In a drone's tail, a motor cradle leans 30 degrees each way on a 5 mm shaft, and this part carries the shaft's two 5 x 10 x 4 flanged bearings, holds the servo in line and stops the cradle just past its range; 150 a year. Measured inboard from the rotor axis and from the shaft's centreline, the cradle ends at 27 mm, 18 mm wide with its underside 4.2 mm up, and below that its hub, 10 mm wide, surrounds the shaft and reaches 5 mm down; four M2.5 screws come from below at 41 and 51 mm, 11 mm to each side, into a seat 1.2 mm below the centreline; and the servo's lugs lie at 74 mm with M2 screws 19.5 mm to one side and 8.5 mm to the other. Three 2.2 mm wires side by side swing over it with the cradle, their undersides 7.4 mm from the centreline, while thrust and gyroscopic load together bend the shaft with 2.7 N m.

Bearing alignment decides the process: I mill the part from 6061 bar and ream both seats in one pass. The barrel is 27 mm long, so the bearings' middles lie 24.6 mm apart, and the bending alone puts 2.7/0.0246 = 110 N on each.

The barrel is 13 mm square, which leaves 1.5 mm round the 9.99 mm seats. Its upper corners would stand 9.2 mm from the centreline, in the way of the swinging wires. Chamfers of 3.8 mm bring them in to 7.04 mm, and the wall stays 1.5 mm.

Ears 5.3 mm thick meet the seat and take the four screws. They run on past the barrel as two lugs that reach under the cradle, 17 mm apart so that its hub can turn between them. The cradle's lower edges land on them at 32 degrees.

At the other end two arms, 4.5 and 7.75 mm wide, reach back to the servo's lugs and end in posts with the M2 holes.

The rear bearing's flange is 11.6 mm across, and the 1.6 mm fillet between the barrel's back and the wider arm would stand up to 0.37 mm high under the flange's edge. A spot face 12 mm across, on the bore's axis and flush with the barrel's back, cuts the fillet away there, so that the bearing seats; its cutter comes in from the servo's end and passes the arm by 0.25 mm.

The part in CadQuery (millimetres):

```python
"""Tilt housing."""

import math
import cadquery as cq

M25_CLEAR = 2.9
BEARING_LIP = 0.8
BEARING_SEAT = 9.99
SPOT_FACE = 12  # for the rear bearing's 11.6 mm flange
LEAD_IN = 0.3
CRADLE_END = -27
HOUSING_CHAMFER = 3.8
SHIM_T = 0.5
HOUSING_FACE, HOUSING_L, HOUSING_W, HOUSING_H = CRADLE_END - SHIM_T - BEARING_LIP, 27, 13, 13
EAR_TOP, EAR_W, LUG_TIP, LUG_GAP = -1.2, 28, -23, 17  # the cradle's edges meet the lugs at 32 degrees
HOUSING_SCREWS = [(x, y) for x in (-41, -51) for y in (11, -11)]
HOUSING_BACK = HOUSING_FACE - HOUSING_L
SERVO_OFFSET = 5.5
SERVO_PITCH = 28
FORK_END = -74
FORK_ARM = 4.5
FORK_POST = 8
FORK_TOP = 3

SERVO_SCREWS = [SERVO_OFFSET + side * SERVO_PITCH / 2 for side in (1, -1)]


def housing_base():
    """Ears, stop lugs and the fork that carries the servo."""
    back, (left, right), arm, ear, gap = HOUSING_BACK, SERVO_SCREWS, FORK_ARM / 2, EAR_W / 2, LUG_GAP / 2
    outline = [
        (HOUSING_FACE, gap), (LUG_TIP, gap), (LUG_TIP, ear), (back + 6, ear),
        (back, left + arm), (FORK_END, left + arm), (FORK_END, left - arm), (back, left - arm),
        (back, right + arm), (FORK_END, right + arm), (FORK_END, -ear), (LUG_TIP, -ear),
        (LUG_TIP, -gap), (HOUSING_FACE, -gap),
    ]
    corners = [(HOUSING_FACE, gap), (HOUSING_FACE, -gap), (back, left - arm), (back, right + arm), (back + 6, ear)]
    return (
        cq.Workplane("XY", origin=(0, 0, -HOUSING_H / 2))
        .polyline(outline).close()
        .extrude(HOUSING_H / 2 + EAR_TOP)
        .edges("|Z")
        .filter(lambda e: any(math.dist((e.Center().x, e.Center().y), c) < 0.01 for c in corners))
        .fillet(1.6)
    )


back = HOUSING_BACK
body = (
    cq.Workplane("XY", origin=(back, 0, EAR_TOP))
    .box(HOUSING_L, HOUSING_W, HOUSING_H / 2 - EAR_TOP, centered=(False, True, False))
    .edges("|X and >Z")
    .chamfer(HOUSING_CHAMFER)
)
posts = (
    cq.Workplane("XY", origin=(FORK_END, 0, EAR_TOP))
    .pushPoints([(0, y) for y in SERVO_SCREWS])
    .box(FORK_POST, FORK_ARM, FORK_TOP - EAR_TOP, centered=(False, True, False))
)

spot_face = cq.Workplane("YZ", origin=(FORK_END, 0, 0)).circle(SPOT_FACE / 2).extrude(back - FORK_END)

# bearing seat with a lead-in at each end
seat = BEARING_SEAT / 2
bore = (
    cq.Workplane("XY")
    .polyline([
        (HOUSING_FACE, 0), (HOUSING_FACE, seat + LEAD_IN), (HOUSING_FACE - LEAD_IN, seat),
        (back + LEAD_IN, seat), (back, seat + LEAD_IN), (back, 0),
    ])
    .close()
    .revolve(360, (0, 0, 0), (1, 0, 0))
)
servo_holes = (
    cq.Workplane("YZ", origin=(FORK_END, 0, 0))
    .pushPoints([(y, 0) for y in SERVO_SCREWS])
    .circle(1)
    .extrude(FORK_POST)
)
screw_holes = (
    cq.Workplane("XY")
    .pushPoints(HOUSING_SCREWS)
    .circle(M25_CLEAR / 2)
    .extrude(-HOUSING_H)
)

result = (
    housing_base()
    .union(body)
    .union(posts)
    .cut(spot_face)  # takes the arm's fillet from under the flange
    .cut(bore)
    .cut(servo_holes)  # M2 for the servo
    .cut(screw_holes)
)
```
